- Covers the control housing across the front of a low vehicle.
- Datum: midline x = 0, housing front y = 0, deck top z = 0.
- Below it: a 2 mm front sheet, 1,050 wide, turning back at both ends on an outer radius of 80; a back sheet leaning forward 10° from y 140 at the deck.
- A camera window at x -270 reaches up to z 89.5.
- A display plate, 158 wide at x 255, leans back 13°. Its top edge ends at z 124, and its rear face there is 24.1 behind the front.
- Controls, the same on both sides: stop button x 474, y 47; start button x 478, y 104, both for 22.3 holes; switch x 434, y 42, for 12.2. Stop buttons stand 33 above their panel and need 32 below it.
- Nothing may stand above z 160.
- A hard slap on a stop button: 200 N. 300 a year.

Camera and display need height in the middle, and the buttons need it at the ends. I bend one sheet to suit both: a top at z 124, 712 wide, then 45° slopes down to shoulders at z 78. The stop buttons' heads then end at 111, below the top, where a passing beam can't catch them, and 76 remains underneath for their contacts.

DC01 of 2 mm matches the sheets below for welding and takes four 45° bends on a press brake, with no tool of its own. A slap lands about 50 from the welded front and end edges, so the sheet needs no rib.

The plan is cut to its neighbours: 80 mm front corners, and a rear edge at y 118 on top and 126 on the shoulders, because the back sheet leans. A notch 24.2 deep lets the display plate come up to the top face.

The model, in build123d:

```python
"""Housing roof. Here z counts from the floor, so the deck's top, the brief's z 0, lies at 238."""

import math
from build123d import *

HALF = 525
CORNER = 80
SHELL = 2
DECK_Z, DECK_T = 230, 8
DECK_TOP = DECK_Z + DECK_T
TOP_Z, SHOULDER_Z, TOP_HALF, SHOULDER_X = 362, 316, 356, 402
HOUSING_DEPTH, BACK_LEAN = 140, 10
DISPLAY_X, DISPLAY_W, DISPLAY_Z, DISPLAY_TILT = 255, 158, 268, 13
STOP_AT, START_AT, MODE_AT = (474, 47), (478, 104), (434, 42)
PANEL_HOLE, TOGGLE_HOLE = 22.3, 12.2  # IEC 60947-5-1 for the buttons
ACROSS = Plane((0, 0, 0), (1, 0, 0), (0, -1, 0))  # sketches in x and z; extruded by a negative amount, they grow toward the rear


def span(u0, u1, v0, v1, radius=0):
    """A rectangle between two corners."""
    with BuildSketch(mode=Mode.PRIVATE) as sketch:
        with Locations(((u0 + u1) / 2, (v0 + v1) / 2)):
            RectangleRounded(abs(u1 - u0), abs(v1 - v0), radius) if radius else Rectangle(abs(u1 - u0), abs(v1 - v0))
    return sketch.sketch


def outline(*corners):
    """A polygon; a third number rounds that corner."""
    points = [c[:2] for c in corners]
    turn = sum(a[0] * b[1] - b[0] * a[1] for a, b in zip(points, points[1:] + points[:1]))
    with BuildSketch(mode=Mode.PRIVATE) as sketch:
        Polygon(*(points if turn > 0 else points[::-1]), align=None)
        for u, v, radius in (c for c in corners if len(c) > 2):
            fillet(sketch.vertices().sort_by_distance((u, v, 0))[0], radius)
    return sketch.sketch


def bent(points, thickness, radius):
    """The section of a bent sheet: one face runs through points, and the metal lies to their left."""
    ways = [(Vector(b) - Vector(a)).normalized() for a, b in zip(points, points[1:])]
    near, far = [], []
    for point, a, b in zip(points, ways[:1] + ways, ways + ways[-1:]):
        turn, middle = a.cross(b).Z, (a + b) / (1 + a.dot(b))
        other = (point[0] - middle.Y * thickness, point[1] + middle.X * thickness)
        corner = abs(turn) > 1e-6
        near.append((*point, radius + thickness * (turn > 0)) if corner else point)
        far.append((*other, radius + thickness * (turn < 0)) if corner else other)
    return outline(*near, *far[::-1])


def rounds(points, d):
    """Round holes in a sketch."""
    with Locations(*points):
        Circle(d / 2, mode=Mode.SUBTRACT)


ROOF_LINE = [(HALF, SHOULDER_Z), (SHOULDER_X, SHOULDER_Z), (TOP_HALF, TOP_Z), (-TOP_HALF, TOP_Z), (-SHOULDER_X, SHOULDER_Z), (-HALF, SHOULDER_Z)]
DISPLAY_H = (TOP_Z - DISPLAY_Z - 0.5) / math.cos(math.radians(DISPLAY_TILT))
DISPLAY_BACK = 0.5 + DISPLAY_H * math.sin(math.radians(DISPLAY_TILT)) + SHELL

with BuildPart() as roof:
    with BuildSketch(ACROSS):
        add(bent(ROOF_LINE, SHELL, SHELL))
    extrude(amount=-HOUSING_DEPTH)
    top, shoulder = (HOUSING_DEPTH - (z - SHELL / 2 - DECK_TOP) * math.tan(math.radians(BACK_LEAN)) for z in (TOP_Z, SHOULDER_Z))
    plan = [(HALF, 0, CORNER), (HALF, shoulder), (SHOULDER_X - 3, shoulder), (TOP_HALF + 3, top)]
    with BuildSketch():
        add(outline(*plan, *[(-c[0], *c[1:]) for c in plan[::-1]]))
        add(span(DISPLAY_X - DISPLAY_W / 2, DISPLAY_X + DISPLAY_W / 2, 0, DISPLAY_BACK + 0.1), mode=Mode.SUBTRACT)
        rounds([(s * x, y) for s in (-1, 1) for x, y in (STOP_AT, START_AT)], PANEL_HOLE)
        rounds([(s * MODE_AT[0], MODE_AT[1]) for s in (-1, 1)], TOGGLE_HOLE)
    extrude(amount=TOP_Z, mode=Mode.INTERSECT)

result = roof.part
```
